The upper nose cover of a spraying drone keeps rain and spray off the electronics. The datum is the middle of the front cross member, at the height of the joint with the lower cover; x forward, y sideways, z up.

- Four pillars with M5 studs on top end at z 34: x 89, y ±114 and x 171, y ±66.
- Leads under it loop up to z 52.
- Two satellite antennas, 21 mm across and 48 mm long, stand upright at x 43, y ±164. They need a clear view of the sky, above their surroundings.
- A status lamp with an 18 mm shank sits on top at x 57, y 0, visible from afar.
- The arm hinges at both sides reach z 37 back of x 51. The arms' roots need z 20 as far as x 100.
- The tank closes the space behind. Its front leans from x 11 at z 42 to x 30 at z 149.
- The lower cover's rim runs from x 109, y ±203 over x 195, y ±183 to x 267, y ±58.
- Sun, chemicals and rotor wash.
- 2,000 a year.

The cover has to stand years of sun and let satellite signals through, so it is plastic, and ASA weathers well. The wall is 2.5 mm, but the four bosses thicken to 3.5 mm where they meet the roof, which can leave faint sink marks on top. I build the nose from flat facets with rounded edges, which stiffen a thin shell and shed water.

It is moulded in one piece and drawn straight up from the joint. The outer faces therefore lean inward by at least 3°. The antennas get two hollow posts that rise to z 180, so each antenna slips in from below and is glued under the tip. The nose's top lies at z 143; on posts that ended under it, at z 116, the antennas would miss their clear view, and the tank would hide the sky behind them up to about 35° over the horizon. At z 180 the tank still hides about 20°, so the view to the rear isn't wholly clear. The posts can't go much higher, as the rear blades fold over them. They taper by 9° a side at the foot and by 3° from z 89 up, which leaves 23 mm inside the tip for the 21 mm antenna.

Four bosses hang from the roof down to z 34 and take threaded inserts. The pillars' studs are screwed into these first; the cover then goes on with its pillars, and four screws from below hold them. The sides are cut away round the arm hinges, and the rear is open where the tank stands. A small raised round on top, with an 18 mm hole, holds the lamp.

The part in build123d (millimetres):

```python
"""Front cover. The origin is the middle of the aircraft's frame, and the nose points to -x; the brief's datum lies at x -303, z 16."""

import functools
import math
from build123d import *

SIDES = (-1, 1)


def sin(degrees):
    return math.sin(math.radians(degrees))


def cos(degrees):
    return math.cos(math.radians(degrees))


def tan(degrees):
    return math.tan(math.radians(degrees))


BOX_H = 60
BOX_TOP = BOX_H / 2
COVER_WALL = 2.5
COVER_EDGE = 5
NOSE_SEAM = 16
NOSE = [((-343, 0, 157), 180, 72), ((-517, 0, 86), 180, 60), ((-575, 0, NOSE_SEAM), 180, 8), ((-500, 184, NOSE_SEAM), 150, 10),
        ((-410, 205, NOSE_SEAM), 103, 8), ((0, 211, 33), 90, 3), ((-240, 208, 85), 98, 35), ((-338, 78, 157), 90, 65),
        ((-338, 78, 157), 126, 58), ((-459, 70, 118), 147, 54), ((-150, 0, 0), 0, 0), ((0, 0, -20), 0, -90)]
NOSE_SCOOP = [((-346, 166, 84), 300, -80), ((-346, 136, 90), 275, -28), ((-386, 160, 84), 215, -42), ((-292, 160, 96), 330, -48),
              ((0, 260, 0), 90, 0), ((0, 0, 220), 0, 90)]
NOSE_TRIM = [((-336, 0, 157), 180, -11), ((-228, 208, 37), 147, -9), ((-100, 0, 0), 0, 0), ((0, 0, 260), 0, 90), ((0, 0, -60), 0, -90)]
POST_AT, FOOT_BASE, FOOT_TOP, FOOT_TAPER, POST_BLEND, STATUS_AT, STATUS_D = (-346, 164), 48, 132, 9, 6, (-360, 158), 18
POST_BASE, POST_TOP, POST_TAPER = 41, 196, 3  # the posts rise out of their wider feet, and lift the antennas over the nose
ARM_WINDOW = [(416, 0), (406, 46), (350, 57), (285, 57), (262, 53), (256, 31), (150, 31), (150, 0)]
COVER_POSTS = {-1: [(-392, -114), (-392, 114), (-474, -66), (-474, 66)], 1: [(384, -106), (384, 106), (426, -44), (426, 44)]}
PILLAR_LENGTH = 80
COVER_BOSS = PILLAR_LENGTH - BOX_TOP


def outline(corners):
    """A face from (x, y) or (x, y, corner radius)."""
    with BuildSketch() as face:
        area = sum(a[0] * b[1] - a[1] * b[0] for a, b in zip(corners, corners[1:] + corners[:1]))
        Polygon(*[c[:2] for c in (corners if area > 0 else corners[::-1])], align=None)
        for c in corners:
            if len(c) > 2:
                fillet(face.vertices().sort_by_distance((c[0], c[1], 0))[0], c[2])
    return face.sketch.face()


def prism(corners, z0, z1, draft=0, on=Plane.XY):
    """The outline at z0, drawn out to z1 and narrowing by the draft."""
    face = on.offset(z0) * outline(corners)
    if not draft:
        return Solid.extrude(face, on.z_dir * (z1 - z0))
    return Solid.extrude_taper(face if z1 > z0 else -face, on.z_dir * (z1 - z0), draft)


def peg(at, d, z0, z1, draft=0, on=Plane.XY):
    """A round of diameter d at z0 that narrows by the draft toward z1."""
    base, height = Plane(on.from_local_coords((*at, z0)), z_dir=on.z_dir * (z1 - z0)), abs(z1 - z0)
    return Solid.make_cone(d / 2, d / 2 - height * tan(draft), height, base) if draft else Solid.make_cylinder(d / 2, height, base)


def cut(*tools):
    add(list(tools), mode=Mode.SUBTRACT)


def faceted(faces, edge=0, inset=0, both=True):
    """A convex body under the faces and their mirror images, with rounded edges; inset moves every face inward."""
    with BuildPart() as body:
        Box(1400, 700, 2000)
        for (x, y, z), heading, lift in faces:
            for side in SIDES if both and heading % 180 else (1,):
                way = (cos(heading) * cos(lift), side * sin(heading) * cos(lift), sin(lift))
                split(bisect_by=Plane((x, side * y, z), z_dir=way).offset(-max(edge, inset) if edge else -inset), keep=Keep.BOTTOM)
        if edge > inset and edge:
            offset(amount=edge - inset, kind=Kind.ARC)
    return body.part.solid()


def both_sides(solid):
    return [solid, solid.mirror(Plane.XZ)]


def arm_window(end):
    return prism([(end * x, z) for x, z in ARM_WINDOW], -260, 260, on=Plane.XZ)


@functools.cache
def nose_body(inset):
    with BuildPart() as nose:
        add(faceted(NOSE, COVER_EDGE, inset))
        cut(*both_sides(faceted(NOSE_SCOOP, 6, -inset, both=False)))
        with BuildPart() as foot:
            add(peg(POST_AT, FOOT_BASE - 2 * inset, 72, FOOT_TOP - inset, FOOT_TAPER))
            fillet(foot.edges().sort_by(Axis.Z)[-1], 4 - inset)
        add(both_sides(foot.part.solid()))
        fillet(nose.edges(Select.NEW), POST_BLEND + inset)
        with BuildPart(mode=Mode.PRIVATE) as post:
            add(peg(POST_AT, POST_BASE - 2 * inset, 72, POST_TOP - inset, POST_TAPER))
            fillet(post.edges().sort_by(Axis.Z)[-1], 4 - inset)
        add(both_sides(post.part.solid()))
        add(peg((STATUS_AT[0], 0), STATUS_D + 12 - 2 * inset, 135, STATUS_AT[1] - inset, 3))
    return nose.part.solid()


def cover_bosses(end, outer):
    """Bosses that hang from the roof, with their holes for the inserts."""
    bosses = [peg(at, 10.4, COVER_BOSS, 150, -0.6) & outer(COVER_WALL / 2) for at in COVER_POSTS[end]]
    holes = [(peg(at, 6, COVER_BOSS - 1, COVER_BOSS + 10) + peg(at, 6, COVER_BOSS + 10, 150, 0.6)) & outer(COVER_WALL) for at in COVER_POSTS[end]]
    return [boss - hole for boss, hole in zip(bosses, holes)]


with BuildPart() as cover:
    add(nose_body(0))
    cut(nose_body(COVER_WALL))
    split(bisect_by=Plane.XY.offset(NOSE_SEAM), keep=Keep.TOP)
    cut(faceted(NOSE_TRIM), arm_window(-1))
    add(cover_bosses(-1, nose_body))
    cut(peg((STATUS_AT[0], 0), STATUS_D, STATUS_AT[1] - COVER_WALL - 1, STATUS_AT[1] + 1))

result = cover.part
```
